- Holds a rover's sprung axle fore and aft, between a ball joint on the body and one on the axle.
- Ball centres: 153.4 mm apart. The length must be adjustable, so that both axles can be set parallel.
- Ball joints: rod ends with M6 male studs. The eye's neck ends 14 mm from the ball's centre, the stud 36 mm from it. Each has a jam nut 3 mm thick.
- Load: 1.2 kN, push or pull, when a wheel hits a stone.
- Room: the mounting faces lie 9.5 mm to the side of the line between the balls.
- Sand, dust, knocks from stones.
- 12 a year.

The rod only sees push and pull, and the rod ends bring male threads, so it is a straight bar with a tapped hole in each end. Stainless 304 needs no coating that stones could chip.

Each end stops 20 mm short of its ball's centre, which leaves room for the neck and jam nut: 153.4 − 40 = 113.4 mm. The M6 threads are 18 mm deep. The stud enters by 16 mm, and turning a rod end by one turn changes the length by 1 mm.

Bright bar of 11.1 mm leaves a 2.5 mm wall round the thread. The section there is 69 mm², so 1.2 kN gives 17 MPa. Its 5.6 mm radius keeps clear of the mounting faces. The bar is only faced, chamfered and tapped; its drawn surface stays.

The part in FreeCAD (millimetres):

```python
"""Lower rod."""

import FreeCAD as App
import Part
from FreeCAD import Vector

SLAB = 12.7
HUB_Y = 233
BALL_W = 9
SPACER_L = 5
ROD_D = 11.112
ROD_SETBACK = 20
ROD_THREAD = 18
BALL_OFF = BALL_W / 2 + SPACER_L
BLOCK_Y = 216.5
LOWER_IN, LOWER_OUT = Vector(160, BLOCK_Y - BALL_OFF, 252), Vector(310, HUB_Y - SLAB - BALL_OFF, 220)
a = LOWER_IN
b = LOWER_OUT

length = (a - b).Length - 2 * ROD_SETBACK

part = Part.makeCylinder(ROD_D / 2, length, Vector(0, 0, -length / 2))
part = part.makeChamfer(0.8, [e for e in part.Edges if isinstance(e.Curve, Part.Circle)])
for side in (-1, 1):
    part = part.cut(Part.makeCylinder(3, ROD_THREAD, Vector(0, 0, side * length / 2), Vector(0, 0, -side)))

result = part
Part.show(result)
```
